- Purpose: set the tooth backlash of a large ring gear that hangs under a robot's main bearing. The gap to fill is nominally 0.5 mm and is measured on each robot.
- Above: the bearing's inner ring, 115 mm bore, 178 mm outside. Beyond that diameter lies the ring that stands still.
- Below: the gear's flat seat, 170 mm across, with a centring lip of 114.97 mm that passes up into the bearing.
- Twelve M8 screws on a 139 mm circle, the first at 15°, clamp the stack with about 24 kN each.
- The joint passes up to 1400 N m by friction.
- Oil at the bore and in the screw holes. A shaft seal on the gear's rim keeps it from the shim's outside edge, so none may creep out between the faces.
- 400 robots a year.

A full flat ring carries the clamp force evenly and can't be put in crooked, as loose segments could. It is laser cut from 304 shim stock, which comes rolled to thickness; the fitter picks the sheet that matches the measured gap, 0.5 mm being the nominal.

The bore is 115.3 mm, so the gear's lip passes and still centres in the bearing, not in the shim. The outside is 170 mm, the full width of the gear's seat, and stays 4 mm a side clear of the ring that stands still. Twelve 9 mm holes let the M8 screws through. Outside them 11 mm of flat metal is left, and liquid gasket on both faces keeps the oil in.

About 11,500 mm² of metal remain. The screws press on it with 288,000 / 11,500 = 25 MPa, so it won't creep and loosen them.

CAD program (CadQuery, mm):

```python
"""J1 ring gear shim."""

import cadquery as cq

SHIM = 0.5  # nominal; each is chosen at assembly, to set a mesh or a preload
CLEARANCE = {3: 3.4, 4: 4.5, 5: 5.5, 6: 6.6, 8: 9, 10: 11}

J1_BEARING_BORE = 115  # crossed roller bearing RU178G 115x240x28, sealed
J1_RING_BOLTS = {"count": 12, "diameter": 139, "first": 15, "size": 8}


def ring_shim(bore, diameter, bolts):
    """It lies between a bearing and its ring gear, and sets the gear's backlash."""
    return (
        cq.Workplane("XY")
        .circle(diameter / 2)
        .circle((bore + 0.3) / 2)
        .extrude(SHIM)
        .polarArray(bolts["diameter"] / 2, bolts["first"], 360, bolts["count"])
        .circle(CLEARANCE[bolts["size"]] / 2)
        .cutThruAll()
    )


result = ring_shim(J1_BEARING_BORE, 170, J1_RING_BOLTS)
```
